Upright plate that holds a cart's current collector, about 10 kg, from a swinging clevis. Datum: the clevis's back, and the shop floor.
- Clevis welded to the front edge, from 65 to 148 high; its bends leave its back flat from 75 to 138, and two 11 mm holes in it, at 94.5 and 118.5, come within 0.5 of the plate's face on the plough's side. A cable arm, 30 wide, welded there too, centred at 235.
- A slotted plough, 12 thick, is clamped to one face by two M10 bolts, 65 behind the datum, at 145 and 235. They are loosened from the plough's side to slide it.
- A junction box covers the other face there, held by M5 screws 60 behind at 126 and 15 behind at 264. It overhangs the plate's rear edge.
- A skid on the plough, 10 thick, slides down past that edge, under the box; its front end is 83 behind the datum.
- With the plough drawn up, two 12 mm bars cross at height 85, 30 and 85 behind the datum; the rear one has 22 mm sleeves.
- Forces at floor level: about 50 N each way. At work the five sprung shoes also pull the collector down, with up to 200 N in all.
- 120 a year.

The junction box covers the back of the clamp bolts, so nuts could not be reached. I tap the plate instead, and take 12 mm S235 so that the M10 threads have enough depth. The forces are small; thread and weld decide the thickness, and the skid passes under the box with 2 mm to spare.

The plate is 80 mm wide, which leaves 3 mm to the skid, and reaches up to 273 mm, just past the box's upper screw. Its lower edge lies at 103, 7 mm above the sleeves on the rear bar. Stopping there would leave only 35 mm of seam on the clevis's flat back. A narrow leg therefore goes on down the front edge to 75, passing the front bar with over 6 mm to spare, and the seam grows to 63 mm; on the plough's side the clevis's two holes interrupt it. The leg is 12 mm wide at its foot and widens upward. The outline is laser-cut; the four holes are drilled and tapped.

The part in FreeCAD (millimetres):

```python
"""Carrier plate, drawn flat. X runs forward, with the clevis's back at X = 1660; Y is up, with the shop floor at Y = 25.
The plough lies on the face Z = 0, and the junction box on the face Z = 12."""

import math

import FreeCAD as App
import Part
from FreeCAD import Vector

DECK_L = 3750
PLATE = 12  # thickness
EAR_T = 10
POST_BACK_X = DECK_L / 2 + EAR_T
LINK_L = 175
CLEVIS_PIN_AT = 25
SWIVEL_X = POST_BACK_X - CLEVIS_PIN_AT
CARRIER_X, CARRIER_W, CARRIER_Z, CARRIER_LEG = SWIVEL_X - LINK_L - CLEVIS_PIN_AT, 80, 128, (12, 28)  # its front edge, width and lower edge; the leg that goes on down the clevis
JUNCTION_W = 120
JUNCTION_EAR = 18
JUNCTION_X, JUNCTION_Z = CARRIER_X - JUNCTION_W / 2, 220
JUNCTION_SCREWS = [(u, side * (JUNCTION_W + JUNCTION_EAR) / 2) for u, side in ((0, -1), (45, 1))]
PLOUGH_X = 1595
PLOUGH_BOLT_Z = (170, 260)


def outline(*corners):
    """A closed face through corners (a, b), or (a, b, radius) where one is rounded."""
    points = [Vector(c[0], c[1], 0) for c in corners]
    bends = []  # start, middle and end of each corner's arc
    for i, corner in enumerate(corners):
        p = points[i]
        if len(corner) == 2:
            bends.append((p, p, p))
            continue
        radius = corner[2]
        to_last = (points[i - 1] - p).normalize()
        to_next = (points[(i + 1) % len(points)] - p).normalize()
        half = to_last.getAngle(to_next) / 2
        inward = (to_last + to_next).normalize()
        setback = radius / math.tan(half)
        bends.append((p + to_last * setback, p + inward * (radius / math.sin(half) - radius), p + to_next * setback))
    edges = []
    for i, (start, middle, end) in enumerate(bends):
        edges.append(Part.LineSegment(bends[i - 1][2], start).toShape())
        if len(corners[i]) == 3:
            edges.append(Part.Arc(start, middle, end).toShape())
    return Part.Face(Part.Wire(edges))


CARRIER_TAPS = {10: [(PLOUGH_X, z) for z in PLOUGH_BOLT_Z], 5: [(JUNCTION_X + u, JUNCTION_Z + v) for u, v in JUNCTION_SCREWS]}

back, top, (leg_w, leg_h) = CARRIER_X - CARRIER_W, JUNCTION_Z + JUNCTION_W / 2 + JUNCTION_EAR, CARRIER_LEG
plate = outline((back, CARRIER_Z, 6), (CARRIER_X - 2 * leg_w, CARRIER_Z, 10), (CARRIER_X - leg_w, CARRIER_Z - leg_h), (CARRIER_X, CARRIER_Z - leg_h),
                (CARRIER_X, top, 6), (back, top, 6)).extrude(Vector(0, 0, PLATE))
for d, places in CARRIER_TAPS.items():
    for x, y in places:
        plate = plate.cut(Part.makeCylinder(d / 2, PLATE, Vector(x, y, 0)))

result = plate
Part.show(result)
```
